This cover leads a motor's power cable out at its side, holds the cable and presses down its rubber seal. 20,000 a year; coolant splashes, 90 °C.

Datum: midway between the two screws, at the top of the squeezed seal, 1.6 mm off the housing. z points outward, y forward; mm.

- Housing: M2 threads at x = ±7.3, 3.1 deep. Its flat ends at y = −3 and x = 11.
- Four 1.4 mm cores rise from an 8.4 × 3.4 slot at y = −0.4 and turn into the cable.
- Cable: 6.5 mm jacket, axis at z = 4.8, leaving forward.
- On the jacket: a crimped hexagon ring, 8 across flats, 3 long, one corner up.
- Behind the ring: the seal's rubber bush, 8.9 wide, 2 long, up to z = 9.5.
- Top limit: z = 12.6.

Pull, push or twist on the cable must not reach the cores.

Everything in this cover can be reached from below, so it is moulded in PBT-GF30 with all hollows open to the underside, 1° of draft on most walls and no slides. Even the cable's way out is a notch, open at the bottom.

The hexagon ring lies in a pocket 8.2 × 3.2 mm. The pocket's sides take the twist, the 1.3 mm front wall the pull, and a 0.8 mm rib behind it the push. Then comes the bush's chamber, 8.7 mm wide with its roof at 9.3, so the rubber is squeezed at the sides and the top.

The block is 21 mm wide and 10.6 mm high. Behind the bush it narrows to an 8.6 mm tongue over the cores, which leaves room for the screws on ears 3.2 mm thick. Two feet round the screws stand 1.6 mm down to the housing, so that they, and not the fitter, set the seal's squeeze. Cored holes beside the bush keep the walls even.

The part in build123d (millimetres):

```python
"""Power outlet."""

import math
from build123d import *

BASE = (Align.CENTER, Align.CENTER, Align.MIN)
M2_CLEAR = 2.3
MOULD_DRAFT, ROOT_R = 1.0, 0.4
BLOCK_EDGE = 0.6
BLOCK_WALL = 1.3
SEAL_T, SEAL_SQUEEZE, STOP_R = 2.0, 0.4, 2.0  # feet round the screws set the squeeze
SEAL_GAP = SEAL_T - SEAL_SQUEEZE
POWER_SCREW = 7.3
POWER_W, POWER_H, POWER_FRONT, POWER_BACK = 21.0, 10.6, 11.5, 3.0
POWER_EAR_H, POWER_TONGUE, POWER_STEP = 3.2, 8.6, 3.0
POWER_CABLE = 6.5
POWER_CABLE_H = 4.8
POWER_BUSH_L = 2.0
BUSH_WALL, CORING_W, CORING_L = 0.9, 3.4, 4.8
POWER_CRIMP_AF = 8.0
POWER_CRIMP_L = 3.0
CRIMP_PLAY = 0.1
RIB_T = 0.8
POWER_BUSH_Y = POWER_FRONT - BLOCK_WALL - POWER_CRIMP_L - 2 * CRIMP_PLAY - RIB_T
POWER_JACKET_END = POWER_BUSH_Y - POWER_BUSH_L


def polar(radius, angle):
    return radius * math.cos(math.radians(angle)), radius * math.sin(math.radians(angle))


def lean(height, draft):
    """How far a drafted face moves over that height."""
    return height * math.tan(math.radians(draft))


def patterned(corners, count):
    """The corners (x, y, radius) repeated round the origin."""
    return [(*polar(math.hypot(x, y), math.degrees(math.atan2(y, x)) + k * 360 / count), r) for k in range(count) for x, y, r in corners]


def mirrored(corners, about="x"):
    """Half an outline and its mirror image."""
    return corners + [(x, -y, r) if about == "x" else (-x, y, r) for x, y, r in reversed(corners)]


def rounded(corners):
    """A face through corners (x, y, radius), listed counter-clockwise."""
    with BuildSketch() as face:
        Polygon(*[c[:2] for c in corners], align=None)
        for radius in sorted({r for _, _, r in corners if r}):
            fillet([face.vertices().sort_by_distance((x, y, 0))[0] for x, y, r in corners if r == radius], radius)
    return face.sketch


def at_height(face, z):
    return Plane.XY.offset(z) * face


def drafted(face, z, height, angle):
    """The face, set at z and extruded up or down, with its sides drafted inward from there."""
    with BuildPart() as block:
        extrude(at_height(face, z), height, dir=(0, 0, 1))
        sides = block.faces() - block.faces().filter_by(Axis.Z)
        draft(sides, Plane.XY.offset(z), math.copysign(angle, height))
    return block.part


def power_footprint():
    return rounded(mirrored([(POWER_W / 2, -POWER_BACK, 2), (POWER_W / 2, POWER_FRONT, 1)], "y"))


def power_room_face():
    tongue, bush = POWER_TONGUE / 2 - BLOCK_WALL, POWER_CABLE / 2 + BUSH_WALL + 0.2
    return rounded(mirrored([(tongue, BLOCK_WALL - POWER_BACK, 0.8), (tongue, POWER_JACKET_END, 0.4), (bush, POWER_JACKET_END, 0.7), (bush, POWER_BUSH_Y, 0.7)], "y"))


def block_room(face, roof):
    """The hollow under a block's roof."""
    with BuildPart() as room:
        add(drafted(face, 0, roof - BLOCK_WALL, MOULD_DRAFT))
        fillet(room.edges().group_by(Axis.Z)[-1], ROOT_R)
    return room.part


def crimp_face(front, flats, length):
    """The crimp ring's pocket, behind a block's front wall."""
    with BuildSketch() as face:
        with Locations((0, front - BLOCK_WALL)):
            RectangleRounded(flats + 2 * CRIMP_PLAY, length + 2 * CRIMP_PLAY, 2 * CRIMP_PLAY, align=(Align.CENTER, Align.MAX))
    return face.sketch


def crimp_pocket(front, flats, length, cable_h):
    return drafted(crimp_face(front, flats, length), 0, cable_h + flats / math.sqrt(3), MOULD_DRAFT / 2)


def stop_faces(footprint, screw, back, play=0.0):
    """A block's two feet, from back behind its screws and out to its edge."""
    with BuildSketch() as faces:
        with Locations((screw - STOP_R - play, STOP_R + play)):
            Rectangle(screw, STOP_R + back + 2 * play, align=(Align.MIN, Align.MAX))
        mirror(about=Plane.YZ)
        add(footprint, mode=Mode.INTERSECT)
    return faces.sketch


def cable_notch(front, cable, height):
    """The open-bottomed notch in a block's front wall and rib."""
    with BuildSketch(Plane.XZ.offset(-front)) as face:
        with Locations((0, height)):
            Circle(cable / 2 + 0.1)
        Polygon((-cable / 2 - 0.3, 0), (cable / 2 + 0.3, 0), (cable / 2 + 0.1, height), (-cable / 2 - 0.1, height), align=None)
    return face.sketch


half, tongue = POWER_W / 2 - lean(POWER_EAR_H, MOULD_DRAFT), POWER_TONGUE / 2
front, back = POWER_FRONT - lean(POWER_EAR_H, MOULD_DRAFT), POWER_BACK - lean(POWER_EAR_H, MOULD_DRAFT)
with BuildPart() as block:
    add(drafted(power_footprint(), 0, POWER_EAR_H, MOULD_DRAFT))
    tall = rounded(mirrored([(tongue, -back, 0.8), (tongue, POWER_STEP, 2.2), (half, POWER_STEP, 0.8), (half, front, 1 - lean(POWER_EAR_H, MOULD_DRAFT))], "y"))
    add(drafted(tall, POWER_EAR_H, POWER_H - POWER_EAR_H, MOULD_DRAFT))
    fillet(block.edges().group_by(Axis.Z)[-1], BLOCK_EDGE)
    add(block_room(power_room_face(), POWER_H), mode=Mode.SUBTRACT)
    coring = block_room(rounded(patterned([(CORING_W / 2, -CORING_L / 2, 0.8), (CORING_W / 2, CORING_L / 2, 0.8)], 2)), POWER_H)
    with Locations(*[(side * POWER_SCREW, (POWER_STEP + POWER_FRONT) / 2) for side in (-1, 1)]):  # keeps the walls beside the bush even
        add(coring, mode=Mode.SUBTRACT)
    add(crimp_pocket(POWER_FRONT, POWER_CRIMP_AF, POWER_CRIMP_L, POWER_CABLE_H), mode=Mode.SUBTRACT)
    extrude(cable_notch(POWER_FRONT, POWER_CABLE, POWER_CABLE_H), POWER_FRONT - POWER_BUSH_Y + RIB_T, mode=Mode.SUBTRACT)
    extrude(stop_faces(power_footprint(), POWER_SCREW, POWER_BACK), SEAL_GAP, dir=(0, 0, -1))
    with Locations((-POWER_SCREW, 0, -SEAL_GAP), (POWER_SCREW, 0, -SEAL_GAP)):
        Cone(M2_CLEAR / 2, M2_CLEAR / 2 + 0.05, SEAL_GAP + POWER_EAR_H, align=BASE, mode=Mode.SUBTRACT)

result = block.part
```
